- Holds a sheet metal service hatch shut when its quarter-turn latch is turned by 90 degrees.
- Datum: the latch's axis and the hatch's outer face.
- The latch ends in a square of 8 mm, from 10.1 to 13.2 mm behind the face. In front of it is a round shoulder of 12 mm, and in its end an M5 thread.
- The fixed keeper is 40 mm wide and reaches from 36 to 70 mm from the axis. Its rear face lies 9.8 mm behind the datum face.
- Turned away, the part must clear the keeper. It may sweep a circle of 85 mm radius.
- Load: a 60 N pull on the shut hatch.
- Oil mist and some coolant.
- 600 a year.

Keeper and latch leave 0.3 mm between them, so a flat strip does and no crank is needed. It is laser cut from 3 mm DC01 and zinc plated, as its edges rub against the keeper.

The strip is 20 mm wide and reaches 68 mm from the axis, so 32 mm of it lie behind the keeper. Turned by 90 degrees, only its half width of 10 mm points that way, far short of the keeper's edge at 36 mm.

The 8.2 mm square hole slips over the latch's end and leaves 11.8 mm of metal. That is the weakest section: 60 N at 32 mm gives about 105 N/mm². A much harder pull would bend it, so it closes the hatch but does not secure it. The corners are rounded to 5 mm.

The part in CadQuery (millimetres):

```python
"""Latch tongue. Origin: on the latch's axis, in the tongue's front face, 10.1 mm behind the hatch's outer face; z points out of the hatch, y toward the keeper."""

import cadquery as cq

THICK = 3.04

window = cq.Workplane("XY").rect(8.2, 8.2).extrude(-THICK)

result = (
    cq.Workplane("XY")
    .moveTo(0, 28)
    .rect(20, 80)
    .extrude(-THICK)
    .edges("|Z")
    .fillet(5)
    .cut(window)
)
```
